Needed: 200 plates a year that join a robot's removable head to its steel frame. The datum is the plate's centre, y to the rear.

Below, the plate is welded on a 40 mm square tube. On top lie a thin plastic collar and a plastic neck, 96 mm across with a 64 mm bore. The neck has four M5 threads at x ±16, y ±37, and its screws come up from below.

One 6 mm cable rises into the bore at x 0, y 26. It already has its plugs on, so it must be laid in from the side; a split rubber grommet for a 9 mm hole protects it. Someone may push the head with 50 N, 145 mm above the plate's underside. Nothing may show beyond the neck.

A flat disc does it, laser-cut from 3 mm S235 and powder-coated with its frame. It is 96 mm across, the same as the neck, so it backs the whole ring and doesn't show.

The four holes are 5.5 mm. Their centres lie 17 mm outside the square tube's faces, which leaves room for the screw heads and a driver.

The cable's 9 mm hole is open to the rear edge by a slot of 6.5 mm: wide enough for the 6 mm cable, too narrow for the grommet to slip out. The hole starts 1.5 mm behind the tube, and lies wholly under the neck's bore. That leaves no room for a weld between them: a fillet of 2 to 3 mm would run into the hole and keep the grommet from seating. So the weld leaves out the middle 16 mm of the tube's rear face, and ends 3.5 mm to each side of the hole. The frame's designer is asked to show this gap on the weld drawing, which must be done before any plate is made. The model below has only the plate, and gives the gap in a comment.

A push of 50 N gives 7.25 N m. It loads the screws most from the side, where the pairs are only 32 mm apart: 227 N on a pair, or 113 N on each screw. The tube holds the plate over its own width only, and at the rear, beside the gap in the weld, over 12 mm for each screw: a section of 12 × 3²/6 = 18 mm³. There the push bends the plate with 113 × 17/18 = 107 MPa, less than half of the 235 MPa at which S235 yields.

The model, in OpenSCAD:

```openscad
// Neck plate.

$fn = 192;

NECK_R = 48;
DECK_T = 3;
NECK_SCREWS = [for (x = [-16, 16], y = [-37, 37]) [x, y]];
NECK_CABLE = [0, 26];
GROMMET_HOLE = 9;  // 1.5 behind the tube, so the weld leaves out the middle 16 of the tube's rear face
LEAD_SLOT = 6.5;

// Round holes, for a sketch.
module holes(points, d) {
    for (point = points)
        translate(point) circle(d = d);
}

// A grommet's hole, and the slot by which its lead comes in from the edge that lies at that angle.
module keyhole(point, angle) {
    translate(point) {
        circle(d = GROMMET_HOLE);
        rotate(angle)
            translate([0, -LEAD_SLOT / 2])
                square([60, LEAD_SLOT]);
    }
}

linear_extrude(DECK_T)
    difference() {
        circle(NECK_R);
        holes(NECK_SCREWS, 5.5);
        keyhole(NECK_CABLE, 90);
    }
```
